The pointer train of our gauge has small clearances in every joint. A light spring on the pointer shaft must keep them all closed to one side, and bring the pointer back.

Origin is the shaft's axis, seen from the front.
- **Inner end:** on a collet 5 mm across and 1.6 mm long.
- **Outer end:** on a fixed pillar at x = -6.7, y = -10, in a groove 3.6 mm across at its floor and 0.5 mm wide.
- **Second pillar:** 4 mm across, at x = +6.7, y = -10; keep clear.

The spring is wound up half a turn at zero and a further 270° at full scale, or about 300° at overload. Torque should be at least 0.02 N mm at zero and never above 0.12 N mm, or it loads the sensing element. It works in dry air from -60 to +60 °C, 8,000 gauges a year.

The torque window calls for a long, thin strip. I take phosphor bronze flat wire, 0.1 x 0.3 mm, about 229 mm long between its joint on the collet and the pillar. Its rate is 110,000 x 0.000025 / 229 = 0.012 N mm per radian. That gives 0.038 N mm at half a turn and 0.09 N mm at full scale. Bending stress there is about 190 MPa, modest for hard bronze.

The wire is coiled from the inside outward in half circles. The first hugs the collet, which gives a long joint. After six and a half turns the radius is 8.55 mm, still clear of both pillars. Turns lie 1 mm apart, leaving 0.9 mm between faces, so they don't rub as the spring winds tighter.

From the last turn the wire runs straight down and wraps 300° round the pillar's groove. This open eye can be sprung on from the side. The 0.3 mm width fits easily in the 0.5 mm groove and is cemented there.

CAD program (CadQuery, mm):

```python
"""Hairspring. A spiral of half turns: the first hugs the collet, and the tail hooks round a pillar."""

import math

import cadquery as cq

PILLARS = [(-6.7, -10), (6.7, -10), (9, 21)]
GROOVE_D = 3.6
COLLET_D = 5
HAIR_T = 0.1
HAIR_W = 0.3
HAIR_TURNS = 6
HAIR_PITCH = 1
HOOK_ARC = 300
HAIR_RADII = [(COLLET_D + HAIR_T + k * HAIR_PITCH) / 2 for k in range(2 * HAIR_TURNS + 1)]
HOOK_R = (GROOVE_D + HAIR_T) / 2


def hook_point(angle):
    """The point of the hook at an angle round its pillar."""
    a = math.radians(angle)
    return (PILLARS[0][0] + HOOK_R * math.cos(a), PILLARS[0][1] + HOOK_R * math.sin(a))


path = cq.Workplane("XY").moveTo(HAIR_RADII[0], 0)
for k, r in enumerate(HAIR_RADII):
    if k % 2 == 0:
        path = path.threePointArc((0, r), (-r, 0))
    else:
        path = path.threePointArc((HAIR_PITCH / 2, -r), (HAIR_PITCH / 2 + r, 0))
path = (
    path.lineTo(-HAIR_RADII[-1], PILLARS[0][1])
    .threePointArc(hook_point(180 + HOOK_ARC / 2), hook_point(180 + HOOK_ARC))
    .wire()
)

result = (
    cq.Workplane("XZ", origin=(HAIR_RADII[0], 0, 0))
    .rect(HAIR_T, HAIR_W)
    .sweep(path, transition="transformed")
)
```
